The swivelling upper body of a robot must be stopped before its cables are overtwisted. A cast lug on that body runs into this part, which stands on the fixed base.

Heights are from the base's deck.

- Position: 86 mm from the swivel axis, on a solid A356 boss, Ø26, reaching 32 mm below the deck.
- Lug: 10 mm wide, sweeping at 5 to 23 mm above the deck, where a ceiling closes the room.
- A urethane buffer sleeve, Ø17 outside, is pushed over this part.
- Peak torque of the swivel is 250 N m, from either side.

It may be sacrificed in a runaway, but not by normal peak torque. 400 a year.

The lug pushes with 250 N m / 0.086 m = 2.9 kN. I choose a plain pin, Ø12 × 45 mm: 25 mm pressed into the boss and 20 mm standing up, 3 mm below the ceiling. The sleeve then has a wall of about 2.5 mm.

The lug meets the top 15 mm, so the force acts 12.5 mm above the deck. Bending there is 2,900 × 12.5 / 170 mm³ = 213 MPa. Pre-hardened 42CrMo4 yields at well over twice that. The boss sees about 70 MPa at its mouth, which A356 in the T6 state can bear.

It is turned from bar, ground for the press fit and blackened. Both ends have a 0.5 mm chamfer, one to start the press fit and one to lead the sleeve on.

CAD program (CadQuery, mm):

```python
"""Base stop pin. z = 0 is its pressed-in end, 25 mm below the base's deck."""

import cadquery as cq

LEAD_IN = 0.5
STOP_PIN = 12
BASE_PIN = 45

result = (
    cq.Workplane("XY")
    .circle(STOP_PIN / 2)
    .extrude(BASE_PIN)
    .faces("<Z or >Z")
    .edges()
    .chamfer(LEAD_IN)
)
```
